Cover the controller worn on a glove. Datum: middle of the underside, fingers to -y, thumb to +x, z up. Limits are 70 x 75 mm and z = 26.

The base is 57.4 x 59.4 mm. A 57 x 59 mm board has its top at z = 13.2, with parts up to 18.7. At the front both have a tongue, 16.4 mm wide at x = 3.2, that reaches y = -30.7. Screws of 2.2 mm rise through the board to 18.7 at (-24.5, ±25.5), (24.5, 25.5) and (24.5, -13).

Front: an 11 mm wide memory card at x = 3, z = 14.2, in a socket whose top is at 14.9. A ribbon with 1 mm cores leaves at x = 21.5, over a 3 mm rubber pad at y = -27.8, and must be squeezed 0.7 mm into it. Its plug, 14.25 x 3.2 mm, passes in first.

Rear: a USB grip, 10.6 x 8.5 mm, at x = -16, z = 14.6; a switch 7.5 mm wide at x = 1.5, top 18.2. Under the switch a panel of the base, 8.1 mm wide, stands in the cover's wall up to z = 13.2; under the USB socket a lug of the base, 8.4 mm wide, reaches y = 30.3.

Lamps at (-7, -24) and (-7.2, 26.6) must show. A hand leans on it with 100 N. Twenty a year.

Twenty covers a year do not repay a mould, so this is printed in ABS, top down on the bed, with supports in the wall openings. It measures 62 x 64 x 22 mm with 2 mm walls. Spread over the roof, 100 N gives 0.29 x 0.029 x (58 / 2)² = 7 MPa.

Four bosses of 5.6 mm reach down to the board and take the screws from below, so the outside has no screw heads. They also carry the load from the roof.

A jaw behind the ribbon's window comes down to z = 16.5. That is 0.7 mm less than pad and core need, so closing the screws makes the clamp. The window is 14.8 x 3.8 mm to pass the plug, and its sill is rounded where the ribbon bends.

The card slot's roof slopes to a rib that guides the card into its socket. A notch open at the bottom lets the cover drop over the switch. Above the lamps the roof thins to 1 mm, so light shows through without a hole.

CAD program (FreeCAD, mm):

```python
"""Box cover."""

import FreeCAD as App
import Part
from FreeCAD import Vector

BOX_W, BOX_L, BOX_H, BOX_EDGE = 62, 64, 22, 2
WALL, BASE_PLAY, LEAD_IN = 2, 0.3, 0.5
OPENING_Z = 15
CARD_X, SLOT_W, SLOT_H = 3, 14, 3
WINDOW_X, WINDOW_W, WINDOW_H = 21.5, 14.8, 3.8
BOX_SCREWS = [(-24.5, -25.5), (-24.5, 25.5), (24.5, 25.5), (24.5, -13)]
SCREW_LENGTH = 9.5
SCREW_FLOOR = 2.4
BOSS_D, PILOT_D, PILOT_SPARE = 5.6, 1.8, 1
TONGUE_X, TONGUE_W, TONGUE = 3.2, 16.4, 1.2  # the board reaches into the front wall, and brings the card to its face
GUIDE_L, GUIDE_ROOM = 4, 0.2  # a rib shuts the way over the card's socket
USB_X, USB_AXIS, USB_W, USB_H = -16, 1.4, 11.4, 9.2  # for the grip of a USB micro-B plug, 10.6 x 8.5 at most
USB_CHANNEL_W, USB_CHANNEL = 9, 0.6  # in the rear wall, for the socket's flared mouth
LAMP_AT, CHARGE_LAMPS_AT, LAMP_WINDOW, LAMP_SKIN = (-7, -24), (-7.2, 26.6), 6, 1  # the top is thinner over the lamps
PAD_L = 3
PAD_T = 3
PAD_SQUEEZE = 0.7
PAD_Y = -27.8
BOARD_T = 1.6
BOARD_Z = 11.6
BOARD_CORNER = 1
BOARD_TOP = BOARD_Z + BOARD_T
CARD_SOCKET_SIZE = (13.8, 16, 1.7)
TOGGLE_W = 7.5
TOGGLE_H = 5
SWITCH_AT = ((1.5, 22.9), 180)
CORE = 1
RIBBON_Z = BOARD_TOP + PAD_T - PAD_SQUEEZE + CORE / 2  # in its clamp

X, Y, Z = Vector(1, 0, 0), Vector(0, 1, 0), Vector(0, 0, 1)


def rounded_box(length, width, height, corner, axis, radius):
    """A box whose edges along the axis are rounded."""
    box = Part.makeBox(length, width, height, corner)
    edges = [e for e in box.Edges if abs(e.tangentAt(e.FirstParameter).dot(axis)) > 0.9]
    return box.makeFillet(radius, edges)


def prism(x, length, points):
    """A profile of (y, z) points, extruded along X from x."""
    corners = [Vector(x, y, z) for y, z in points]
    return Part.Face(Part.makePolygon(corners + corners[:1])).extrude(X * length)


front, rear = -BOX_L / 2, BOX_L / 2
roof, slot_top = BOARD_TOP + CARD_SOCKET_SIZE[2] + GUIDE_ROOM, OPENING_Z + SLOT_H / 2
jaw, heel = RIBBON_Z + CORE / 2, PAD_Y + PAD_L / 2

cover = rounded_box(BOX_W, BOX_L, BOX_H, Vector(-BOX_W / 2, front, 0), Z, BOX_EDGE)
cover = cover.makeFillet(BOX_EDGE - 0.2, [e for e in cover.Edges if e.CenterOfMass.z > BOX_H - 0.01])

inner_x, inner_y = BOX_W / 2 - WALL, BOX_L / 2 - WALL
cover = cover.cut(rounded_box(2 * inner_x, 2 * inner_y, BOX_H - WALL, Vector(-inner_x, -inner_y, 0), Z, BOARD_CORNER / 2))
rim = [
    e for e in cover.Edges
    if abs(e.CenterOfMass.z) < 0.01 and abs(e.CenterOfMass.x) < inner_x + 0.01 and abs(e.CenterOfMass.y) < inner_y + 0.01
]
cover = cover.makeChamfer(LEAD_IN, rim)

# channels for the board's tongue and the charging socket
tongue_left, tongue_depth = TONGUE_X - (TONGUE_W + 1) / 2, TONGUE - 0.2
cover = cover.cut(Part.makeBox(TONGUE_W + 1, 2 * tongue_depth, roof, Vector(tongue_left, front + WALL - tongue_depth, 0)))
cover = cover.cut(Part.makeBox(USB_CHANNEL_W, 2 * USB_CHANNEL, roof, Vector(USB_X - USB_CHANNEL_W / 2, rear - WALL - USB_CHANNEL, 0)))

# the rib over the card's socket
rib = Part.makeBox(TONGUE_W + 1, GUIDE_L, BOX_H - WALL - roof, Vector(tongue_left, front + WALL, roof))
cover = cover.fuse(rib).removeSplitter()

# the card's slot, whose roof leads down to the socket
cover = cover.cut(prism(CARD_X - SLOT_W / 2, SLOT_W, [
    (front, slot_top - SLOT_H),
    (front + WALL, slot_top - SLOT_H),
    (front + WALL, roof),
    (front + LEAD_IN / 2, slot_top),
    (front, slot_top),
]))

# the ribbon's window
window_left, window_bottom = WINDOW_X - WINDOW_W / 2, OPENING_Z - WINDOW_H / 2
cover = cover.cut(rounded_box(WINDOW_W, 2 * WALL, WINDOW_H, Vector(window_left, front, window_bottom), Y, LEAD_IN))

# its sill, which the ribbon bends over
sill_left, sill_w = window_left + LEAD_IN, WINDOW_W - 2 * LEAD_IN
sill = Part.makeBox(sill_w, LEAD_IN, LEAD_IN, Vector(sill_left, front, window_bottom - LEAD_IN))
sill = sill.cut(Part.makeCylinder(LEAD_IN, sill_w, Vector(sill_left, front + LEAD_IN, window_bottom - LEAD_IN), X))
cover = cover.cut(sill)

# the jaw that presses the ribbon, with a lead-in at both edges
cover = cover.fuse(prism(window_left, WINDOW_W + LEAD_IN, [
    (front + WALL, jaw + LEAD_IN),
    (front + WALL + LEAD_IN, jaw),
    (heel, jaw),
    (heel + LEAD_IN, jaw + LEAD_IN),
    (heel + LEAD_IN, BOX_H - WALL),
    (front + WALL, BOX_H - WALL),
])).removeSplitter()

# charging port, and the notch that comes down over the switch
port_corner = Vector(USB_X - USB_W / 2, rear - 2 * WALL, BOARD_TOP + USB_AXIS - USB_H / 2)
cover = cover.cut(rounded_box(USB_W, 2 * WALL, USB_H, port_corner, Y, 1))
notch_w = TOGGLE_W + 4 * BASE_PLAY
notch_corner = Vector(SWITCH_AT[0][0] - notch_w / 2, rear - 2 * WALL, 0)
cover = cover.cut(Part.makeBox(notch_w, 2 * WALL, BOARD_TOP + TOGGLE_H + BASE_PLAY, notch_corner))

for x, y in (LAMP_AT, CHARGE_LAMPS_AT):
    cover = cover.cut(Part.makeCylinder(LAMP_WINDOW / 2, WALL - LAMP_SKIN, Vector(x, y, BOX_H - WALL)))

screws = [Vector(x, y, BOARD_TOP) for x, y in BOX_SCREWS]
cover = cover.fuse([Part.makeCylinder(BOSS_D / 2, BOX_H - WALL - BOARD_TOP, p) for p in screws]).removeSplitter()
for p in screws:
    cover = cover.cut(Part.makeCylinder(PILOT_D / 2, SCREW_LENGTH - SCREW_FLOOR - BOARD_T + PILOT_SPARE, p))

result = cover.removeSplitter()
Part.show(result)
```
